A bent arm on a compactor's vibrating base needs stiffening in its inner corner, because its upright carries a rubber mount that pulls with up to 300 N while the base shakes at 90 Hz. From the point where the arm's 36 mm wide foot meets the vertical wall, the foot's upper face runs 57 mm out to the corner and the upright then rises, leaning 15° back toward the wall, with a 13 mm inside radius between them. The wall ends 18 mm above the foot, a screw with a 28 mm washer sits 60 mm up the upright and must stay free for a spanner, and 2,000 are used a year.

A flat rib in the corner ties wall, foot and upright together. It is 8 mm S355, laser-cut with no bends, and stands on the foot's centreline with room for a weld on both sides.

Its outer lower corner is rounded to 13 mm so that it beds in the arm's bend. At the wall it is 15 mm high, which leaves 3 mm of wall above it for the end of the weld. Along the upright it climbs 32 mm; the washer's edge begins at 46, so 14 mm stay free.

The gain is in the upright's free height. The screw is 58 mm above the foot, and the rib's top is 31 mm above it, so an outward pull now bends only 27 mm of bare plate. At 300 N that is 8 N m in place of 17.

The model, in CadQuery:

```python
"""Gusset. Stands in the bracket's bend; the origin is where the bracket's foot meets the wall."""

from math import cos, radians, sin, tan
import cadquery as cq


def polar(start, length, angle):
    return start[0] + length * cos(radians(angle)), start[1] + length * sin(radians(angle))


WALL_Y = 125
DECK_W = 410
DECK_Z = 207
DECK_T = 5
FLARE = 15
BASE_DROP = 57
SKIRT = cq.Plane(origin=(0, -DECK_W / 2, DECK_Z), xDir=(1, 0, 0), normal=(0, -cos(radians(FLARE)), sin(radians(FLARE))))
BASE_ISOLATOR = (50, 40)
BRACKET_T = 10
BRACKET_R = 13
BRACKET_Z = 70
BRACKET_OVER = 22
BRACKET_FACE = SKIRT.toWorldCoords((0, -BASE_DROP, -DECK_T - BASE_ISOLATOR[1]))
BRACKET_EYE = (BRACKET_FACE.y, BRACKET_FACE.z)
BRACKET_LINE = [(-WALL_Y, BRACKET_Z), (BRACKET_EYE[0] - (BRACKET_EYE[1] - BRACKET_Z) * tan(radians(FLARE)), BRACKET_Z), polar(BRACKET_EYE, BRACKET_OVER, 90 - FLARE)]
GUSSET_T, GUSSET_ROOT, GUSSET_RISE = 8, 15, 32

knee = (BRACKET_LINE[1][0] + WALL_Y + BRACKET_T / tan(radians(90 - FLARE) / 2), 0)
gusset = (
    cq.Workplane("XY")
    .polyline([knee, (0, 0), (0, GUSSET_ROOT), polar(knee, GUSSET_RISE, 90 - FLARE)])
    .close()
    .extrude(GUSSET_T)
    .edges("|Z")
    .edges("<X")
    .fillet(BRACKET_R)
)

result = gusset
```
